We need the front end of a servo motor: it mounts the motor and carries the main bearing. Measure rearward from the mounting face.

The machine offers a 130 mm square face, a 110 mm pilot bore and M8 screws on a 145 circle at 45°. The motor's frame starts at 13, with a 114 mm bore 9 deep and four M6 threads on a 132 circle, 15° round from the M8s. Those M6 heads, 9.2 high with washers, mustn't touch the machine.

The bearing is 52 mm outside and lies from 8 to 23. A 44 x 7 lip seal starts 2 in front of the face. A plate behind the bearing has M4 threads on a 65 circle at 45° and sockets for two 4 mm dowels at 0° and 180°.

The bearing puts in 1,140 N radially, at up to 85 °C. Endwise it pushes the plate rearward with up to 360 N under the shaft's end load of 450 N, and the bracket forward with up to 140 N, from the preload spring, when that load is off. Coolant splash outside. Quantity: 1,500 a year.

Heat decides the material. Aluminium would open the 52 mm seat by about 0.03 mm at 85 °C and let the outer ring creep; grey iron grows nearly as the bearing does. It is sand cast, then turned from both sides.

The flange fills the 13 mm up to the frame. Each M6 head sits in an edge notch 10 mm deep, 0.8 mm below the mounting face, with 3 mm of iron under it. The notches open outward, so a cutter reaches them from the side.

The bearing seat ends at 22.7 mm. The ring therefore stands 0.3 mm proud, and the plate clamps the ring before it meets the hub. The M4 screws come from the front through counterbores. These are 10 mm wide to take an 8.6 mm bonded seal under each head, because the screw holes lead into the motor and coolant would follow them.

Four pockets between the spokes thin the front wall to 6.5 mm where it backs onto the rear hollow. The spigot has a groove 1.6 mm deep for a 2 mm O-ring, which keeps coolant out of the frame joint.

The part in CadQuery (millimetres):

```python
"""Front bracket."""

import math
import cadquery as cq

CLEARANCE = {3: 3.4, 4: 4.5, 6: 6.6}
DRILL_POINT = 140
LEAD_IN, EDGE_BREAK, CAST_BREAK = 0.5, 0.3, 0.5
SPIGOT_PLAY = 0.03
DOWEL_D = 4
DOWEL_DRILL = 3.8
CAST_DRAFT, CAST_FILLET = 3, 3
SPIGOT_L = 8
GROOVE_DEPTH = 1.6
GROOVE_W = 2.7
GROOVE_FROM = 2.5
FLANGE, FLANGE_CORNER_D, FLANGE_T = 130, 166, 13
MOUNT_PCD, MOUNT_D = 145, 9
PILOT_D, PILOT_H = 110, 3.5
RECESS_D, HUB_FACE_AT = 94, -2.5
POCKET_IN, POCKET_OUT, POCKET_DEPTH, SPOKE_W = 25, 46, 7, 20
POCKET_RUN_IN, POCKET_RUN_OUT, POCKET_CORNERS = 7, 3.5, (2.5, 7)
BOLT_PCD, BOLT_ANGLE, NOTCH_W, NOTCH_DEPTH = 132, 60, 19, 10
SILL_BREAK_L, SILL_BREAK_OUT = 16, 1  # the chamfer on a notch's floor runs out before the walls
RETAINER_PCD, RETAINER_CBORE_D, RETAINER_SEAT_AT = 65, 10, 4
SEAL_D, SEAL_W, SEAL_AT = 44, 7, -2
FRONT_BEARING, FRONT_BEARING_AT = (25, 52, 15, 33.6), 8  # 6205: bore, outside, width, inner ring
SEAL_STOP_D, ABUTMENT_D, RING_RELIEF = 40, 45, 0.5
FRONT_HUB_D, FRONT_WEB_AT, FRONT_SPIGOT_BORE = 75, 11, 103
RETAINER_NIP = 0.3
RETAINER_DOWELS = (0, 180)
RETAINER_DOWEL_SUNK = 9.5
RETAINER_AT = FRONT_BEARING_AT + FRONT_BEARING[2]
FRONT_HUB_END = RETAINER_AT - RETAINER_NIP
FRONT_REGISTER_D = 114


def tan(angle):
    return math.tan(math.radians(angle))


def polar(radius, angle):
    return radius * math.cos(math.radians(angle)), radius * math.sin(math.radians(angle))


def turned(points):
    """A solid revolved about Z, from corners (radius, z)."""
    return cq.Workplane("XZ").polyline(points).close().revolve(360, (0, 0, 0), (0, 1, 0))


def spigot(register_d, root):
    """Corners of a spigot with its O-ring groove, from the shoulder at z = root to its end."""
    r, floor = (register_d - SPIGOT_PLAY) / 2, register_d / 2 - GROOVE_DEPTH
    steps = [(r, 0), (r, GROOVE_FROM), (floor, GROOVE_FROM), (floor, GROOVE_FROM + GROOVE_W), (r, GROOVE_FROM + GROOVE_W),
             (r, SPIGOT_L - LEAD_IN), (r - LEAD_IN, SPIGOT_L)]
    return [(radius, root + z) for radius, z in steps]


def dowel_hole(sunk):
    """A blind reamed hole that runs down from z = 0."""
    r, reamed, depth = DOWEL_DRILL / 2, sunk + LEAD_IN, sunk + 2
    return turned([(0, 0), (DOWEL_D / 2, 0), (DOWEL_D / 2, -reamed), (r, -reamed), (r, -depth), (0, -depth - r / tan(DRILL_POINT / 2))])


def bolt_notch():
    """A notch for a frame bolt, open toward +Y, with all its edges broken."""
    x, y = polar(BOLT_PCD / 2, BOLT_ANGLE)
    side = FLANGE / 2
    flare = 4 * CAST_BREAK
    half, mouth = NOTCH_W / 2, side - CAST_BREAK
    slot = (
        cq.Workplane("XY")
        .center(x, y + NOTCH_W / 2)
        .slot2D(2 * NOTCH_W, NOTCH_W, 90)
        .extrude(NOTCH_DEPTH)
    )
    flared = (
        cq.Workplane("XY")
        .polyline([(x - half, mouth), (x + half, mouth), (x + half + flare, mouth + flare), (x - half - flare, mouth + flare)])
        .close()
        .extrude(NOTCH_DEPTH)
    )
    rim_break = (
        cq.Workplane("XY")
        .center(x, y + NOTCH_W / 2)
        .slot2D(2 * NOTCH_W + 2 * CAST_BREAK, NOTCH_W + 2 * CAST_BREAK, 90)
        .extrude(CAST_BREAK, taper=45)
    )
    sill_w = 2 * (SILL_BREAK_OUT + CAST_BREAK)
    sill_break = (
        cq.Workplane("XY", origin=(x, side + SILL_BREAK_OUT, NOTCH_DEPTH))
        .slot2D(SILL_BREAK_L + sill_w, sill_w)
        .extrude(2 * CAST_BREAK, taper=45)
    )
    return slot.union(flared).union(rim_break).union(sill_break)


def pocket_outline(depth, run):
    """One pocket between two spokes, at that depth under the hub's face; run: 0 at its mouth, 1 at its floor."""
    inner, outer, spoke = POCKET_IN + run * POCKET_RUN_IN, POCKET_OUT - run * POCKET_RUN_OUT, SPOKE_W + 2 * run * POCKET_RUN_OUT
    apex = spoke / math.sqrt(2)
    outline = (
        cq.Sketch()
        .circle(outer)
        .circle(inner, mode="s")
        .polygon([(apex, 0), (apex + outer, -outer), (apex + outer, outer), (apex, 0)], mode="i")
        .clean()
        .reset()
        .vertices("<X")
        .fillet(POCKET_CORNERS[0])
        .reset()
        .vertices(">X")
        .fillet(POCKET_CORNERS[1] - run * POCKET_RUN_OUT / 2)
        .reset()
    )
    return outline.faces().val().moved(cq.Location(cq.Vector(0, 0, HUB_FACE_AT + depth))).outerWire()


def pocket():
    outlines = [pocket_outline(POCKET_DEPTH * math.sin(run * math.pi / 2) * 0.8 + POCKET_DEPTH * run * 0.2, run) for run in (0, 0.25, 0.5, 0.75, 1)]
    return cq.Workplane(obj=cq.Solid.makeLoft(outlines))


def front_hollow():
    """Corners of the cast hollow between the front bracket's hub and its spigot."""
    hub, rim, end = FRONT_HUB_D / 2, FRONT_SPIGOT_BORE / 2, FLANGE_T + SPIGOT_L
    return [(rim, end), (rim - (end - FRONT_WEB_AT) * tan(CAST_DRAFT), FRONT_WEB_AT),
            (hub + (FRONT_HUB_END - FRONT_WEB_AT) * tan(CAST_DRAFT), FRONT_WEB_AT), (hub, FRONT_HUB_END)]


seat, pilot = FRONT_BEARING[1] / 2, PILOT_D / 2
flange = (
    cq.Workplane("XY")
    .rect(FLANGE, FLANGE)
    .extrude(FLANGE_T)
    .intersect(cq.Workplane("XY").circle(FLANGE_CORNER_D / 2).extrude(FLANGE_T))
    .faces("|Z")
    .edges()
    .chamfer(CAST_BREAK)
    .cut(cq.Workplane("XY").circle(pilot).extrude(FLANGE_T))
)

# pilot, seal bore, bearing seat, hub and spigot
hub = turned([
    (pilot, 0), (pilot, LEAD_IN - PILOT_H), (pilot - LEAD_IN, -PILOT_H), (RECESS_D / 2 + PILOT_H + HUB_FACE_AT, -PILOT_H), (RECESS_D / 2, HUB_FACE_AT),
    (SEAL_D / 2 + 2 * LEAD_IN, HUB_FACE_AT), (SEAL_D / 2, HUB_FACE_AT + 2 * LEAD_IN), (SEAL_D / 2, SEAL_AT + SEAL_W), (SEAL_STOP_D / 2, SEAL_AT + SEAL_W),
    (SEAL_STOP_D / 2, FRONT_BEARING_AT - RING_RELIEF), (ABUTMENT_D / 2, FRONT_BEARING_AT - RING_RELIEF), (ABUTMENT_D / 2, FRONT_BEARING_AT),
    (seat, FRONT_BEARING_AT), (seat, FRONT_HUB_END - LEAD_IN), (seat + LEAD_IN, FRONT_HUB_END),
    *front_hollow()[::-1], *spigot(FRONT_REGISTER_D, FLANGE_T)[::-1]])
hub = hub.edges(cq.selectors.BoxSelector((-1, -1, FRONT_WEB_AT - 0.1), (1, 1, FRONT_WEB_AT + 0.1))).fillet(CAST_FILLET)

bracket = flange.union(hub)

dish, notch = pocket(), bolt_notch()
for angle in (0, 90, 180, 270):
    bracket = bracket.cut(dish.rotate((0, 0, 0), (0, 0, 1), angle))
    bracket = bracket.cut(notch.rotate((0, 0, 0), (0, 0, 1), angle))

# mounting holes, countersunk from both faces
for face in (cq.Workplane("YX"), cq.Workplane("XY", origin=(0, 0, FLANGE_T))):
    bracket = (
        bracket.copyWorkplane(face)
        .polarArray(MOUNT_PCD / 2, 45, 360, 4)
        .cskHole(MOUNT_D, MOUNT_D + 2 * LEAD_IN, 90)
    )

# frame bolts
bracket = (
    bracket.copyWorkplane(cq.Workplane("XY", origin=(0, 0, FLANGE_T)))
    .polarArray(BOLT_PCD / 2, BOLT_ANGLE, 360, 4)
    .hole(CLEARANCE[6])
)

# retainer screws, with their heads sunk in the hub's face
hub_face = cq.Workplane("YX", origin=(0, 0, HUB_FACE_AT))
bracket = (
    bracket.copyWorkplane(hub_face)
    .polarArray(RETAINER_PCD / 2, 45, 360, 4)
    .hole(CLEARANCE[4])
    .copyWorkplane(hub_face)
    .polarArray(RETAINER_PCD / 2, 45, 360, 4)
    .cskHole(RETAINER_CBORE_D, RETAINER_CBORE_D + 2 * EDGE_BREAK, 90, depth=RETAINER_SEAT_AT - HUB_FACE_AT)
)

for a in RETAINER_DOWELS:
    bracket = bracket.cut(dowel_hole(RETAINER_DOWEL_SUNK).translate((*polar(RETAINER_PCD / 2, a), FRONT_HUB_END)))

result = bracket
```
